A portable fire monitor stands on folding legs with spikes. This one is the rear leg on the right.

Datum: the vertical pivot, a 12 mm shoulder screw. Angles run from straight ahead toward the right.
1. The leg stands open at 112 degrees and folds to 180. The front leg turns on the same pivot, just above it.
2. A sprung 10 mm pin comes down from above, 32 mm from the pivot at 85 degrees. It must lock the leg in both positions and nowhere between.
3. Stops on the base act 3 degrees past each position. Open: a round seat of 12 mm radius, centred 32 mm from the pivot at −50.3 degrees. Folded: a rib's end, 29.5 mm inboard of the pivot and 63 to 75 mm behind it.
4. The underside at the pivot is 35.5 mm above the ground. The spike is 20.8 mm tall, with an M6 stud, and stands at least 320 mm out.
5. The spike pushes up with 0.7 kN.
6. 300 a year, used in mud and water.

A flat blade can slide under the front leg, so I cut it by laser from 7.94 mm wear plate, bought quenched to 450 HB. Nothing needs heat treatment afterwards.

The spike stands 352 mm out. At the section through the open lock hole the stress is 700 N × 323 mm / 489 mm³ = 460 MPa, against a yield of 1,200.

- **Lock holes:** two of 10.5 mm, 68 degrees apart on the 32 mm radius. A 21 mm wide track joins them, and the pin rides on it while the leg turns.
- **Heel:** the track runs on to a round end of 10.5 mm radius, which meets the base's seat 3 degrees past the open position.
- **Root:** it is 51 mm wide, so its straight edge meets the rib 3 degrees past the folded position.
- **Bend:** the blade stays flat up to 72 mm, then droops 3 degrees, which lowers the tip 14.7 mm to the spike's height.

The outline is chamfered 0.5 mm on both faces for the hands that fold it.

The model, in OpenSCAD:

```openscad
// Right rear leg. The origin is on the pivot's axis at the blade's underside; x runs to the spike, not straight ahead.

$fn = 192;
eps = 0.01;

LEG_BREAK = 0.5;
PIVOT_D = 12;
LEG_ROOT = 51;
LEG_TIP = 22;
LEG_DROOP = 3;
LEG_BEND_R = 20;
REAR_T = 7.94;  // at 16 bar with the jet upright, a front leg bears 560 MPa, and the heads of the pivot screws sink 18 of the 24 mm between them and the ground
FRONT_ANGLE = 45;
REAR_LENGTH = 352;
REAR_ANGLE = 112;
REAR_BEND = 72;
LOCK_R = 32;
LOCK_ANGLE = 85;
LOCK_HOLE = 10.5;
LOCK_TRACK_W = 21;
HEEL_ANGLE = LOCK_ANGLE + FRONT_ANGLE - 180;  // where the heel of an open leg lies, at the end of the front leg's track
LEG_STUD = 6;

side = -1;
thick = REAR_T;

// The axis of the bend, where it starts and ends in the flat, and the place of the outer part.
allowance = LEG_DROOP * PI / 180 * (LEG_BEND_R + 0.43 * thick);
start = REAR_BEND - allowance / 2;
end = start + allowance;

module outer() {
    translate([start, 0, -LEG_BEND_R])
        rotate([0, LEG_DROOP, 0])
            translate([-end, 0, LEG_BEND_R])
                children();
}

// A convex outline as a plate with broken edges.
module plate() {
    hull() {
        linear_extrude(thick)
            offset(delta = -LEG_BREAK)
                children();
        translate([0, 0, LEG_BREAK])
            linear_extrude(thick - 2 * LEG_BREAK)
                children();
    }
}

// The section across a strip with broken edges.
module section(width) {
    w = width / 2;
    b = LEG_BREAK;
    polygon([
        [-w + b, 0], [w - b, 0], [w, b], [w, thick - b],
        [w - b, thick], [-w + b, thick], [-w, thick - b], [-w, b]
    ]);
}

// The blank, without the holes that are drilled. The pin rides on the track between its two holes, and the track ends in the heel.
module leg_flat() {
    waist = REAR_BEND + 2;
    tip = REAR_LENGTH;
    taper = (LEG_ROOT - LEG_TIP) / 2 / (tip - waist);
    tip_end = tip + LEG_BREAK;  // the taper runs on into the round tip
    tip_w = LEG_TIP / 2 - LEG_BREAK * taper;

    plate()
        hull() {
            circle(d = LEG_ROOT);
            polygon([
                [0, LEG_ROOT / 2], [0, -LEG_ROOT / 2], [waist, -LEG_ROOT / 2],
                [tip_end, -tip_w], [tip_end, tip_w], [waist, LEG_ROOT / 2]
            ]);
        }
    translate([tip, 0, 0])
        plate() circle(d = LEG_TIP);

    // track and heel
    track_start = side * (LOCK_ANGLE - REAR_ANGLE);
    track_sweep = side * (HEEL_ANGLE - LOCK_ANGLE);
    rotate(track_start)
        rotate_extrude(angle = track_sweep)
            translate([LOCK_R, 0])
                section(LOCK_TRACK_W);
    for (a = [track_start, track_start + track_sweep])
        rotate(a)
            translate([LOCK_R, 0, 0])
                plate() circle(d = LOCK_TRACK_W);
}

// The part of the blank between two stations along x.
module stretch(from, to) {
    intersection() {
        leg_flat();
        translate([from, -LEG_ROOT, -1])
            cube([to - from, 2 * LEG_ROOT, thick + 2]);
    }
}

module bend() {
    translate([start, 0, -LEG_BEND_R])
        rotate([-90, -90, 0])
            rotate_extrude(angle = LEG_DROOP)
                translate([LEG_BEND_R, 0])
                    rotate(-90)
                        section(LEG_ROOT);
}

module drill(d) {
    translate([0, 0, -1])
        cylinder(d = d, h = thick + 2);
}

difference() {
    union() {
        stretch(-LEG_ROOT, start + eps);
        bend();
        outer() stretch(end - eps, REAR_LENGTH + LEG_TIP);
    }

    drill(PIVOT_D);

    // Open, and folded.
    for (angle = [REAR_ANGLE, 180])
        rotate(side * (LOCK_ANGLE - angle))
            translate([LOCK_R, 0, 0])
                drill(LOCK_HOLE);

    outer()
        translate([REAR_LENGTH, 0, 0])
            drill(LEG_STUD);
}
```
